An air cylinder of 63 mm bore lowers a tool pot into its seat, and a stop on the cylinder's tail rod must end this stroke at 71 mm, so that the cylinder's force doesn't go into the pot. With the piston raised, the 20 mm rod stands 80 mm out of the cylinder's flat aluminium cap and goes on as an M16 × 1.5 thread, 32 mm long; the fitter must be able to set the stroke by 4 mm either way and lock it. At 7 bar the stop lands with 0.7 MPa × 2,803 mm² = 1.96 kN, a plate stands 37 mm behind the rod's axis, there is some coolant mist, and 400 a year are wanted.

The stop has to be set by thread and then take a push of nearly 2 kN at every tool change. A collar screwed onto the tail rod does both. I turn it from 30 mm hexagon bar in free-cutting steel, so the flats for the spanner are already there, and blacken it.

The thread begins 80 mm above the cap but the stroke is only 71 mm, so the collar has to reach down over the rod's shoulder. A skirt bored to 20.5 mm, 13 mm deep, goes over the 20 mm rod. At the nominal setting 4 mm stay free between its floor and the shoulder, which lets the stroke be shortened to 67 mm.

Above the skirt are 15 mm of M16 × 1.5 thread. With 28 mm of length in all, there is room for a lock nut on the rod even at a stroke of 75 mm.

The chamfered end lands on a ring of 29 by 20.5 mm. That is 330 mm², or 5.9 MPa on the aluminium cap, which won't dent it.

The part in build123d (millimetres):

```python
"""Stop collar. Screwed onto the tail rod and locked by a nut; its skirt lands on the cylinder's cap."""

from build123d import *

TAIL_THREAD = 16
STOP_COLLAR_FLATS = 30
STOP_COLLAR_L = 28
STOP_COLLAR_SKIRT = (20.5, 13)
HIGH = (Align.CENTER, Align.CENTER, Align.MAX)
CUT = Mode.SUBTRACT


def within(frames, places):
    frames, places = [p if isinstance(p, list) else [p] for p in (frames, places)]
    return [frame * place for frame in frames for place in places]


HERE = Pos(0, 0, 0)
FLIP = Rot(180, 0, 0)


def rounded(outline):
    """A polygon; a corner with a third number is rounded to that radius."""
    with BuildSketch(mode=Mode.PRIVATE) as section:
        Polygon(*[corner[:2] for corner in outline], align=None)
        for u, v, radius in (corner for corner in outline if len(corner) == 3):
            fillet(section.vertices().sort_by_distance((u, v, 0))[0], radius)
    return section.sketch


def turned(outline, axis=Axis.Z, mode=Mode.ADD):
    """Revolves an outline of (radius, height)."""
    revolve((Plane.XZ if axis == Axis.Z else Plane.XY) * rounded(outline), axis, mode=mode)


def stepped(start, *steps, bore=0, lead=0.5, mode=Mode.ADD):
    """Turns a shaft along z from start, by steps of (diameter, end), with chamfered ends."""
    outline, z = [], start
    for d, end in steps:
        outline += [(d / 2, z), (d / 2, end)]
        z = end
    first, last = outline[0][0], outline[-1][0]
    if lead:
        outline = [(first - lead, start), (first, start + lead), *outline[1:-1], (last, z - lead), (last - lead, z)]
    turned([(bore / 2, start), *outline, (bore / 2, z)], mode=mode)


def bore(places, d, depth):
    with Locations(*within(HERE, places)):
        Cylinder(d / 2, depth, align=HIGH, mode=CUT)


def hexagon(flats, zs, mode=Mode.ADD):
    with BuildSketch(Plane.XY.offset(zs[0])) as section:
        RegularPolygon(flats / 2, 6, major_radius=False)
    extrude(section.sketch, zs[1] - zs[0], mode=mode)


with BuildPart() as collar:
    stepped(0, (STOP_COLLAR_FLATS + 5, STOP_COLLAR_L), bore=TAIL_THREAD, lead=3)
    hexagon(STOP_COLLAR_FLATS, (0, STOP_COLLAR_L), Mode.INTERSECT)
    bore(FLIP, *STOP_COLLAR_SKIRT)

result = collar.part
```
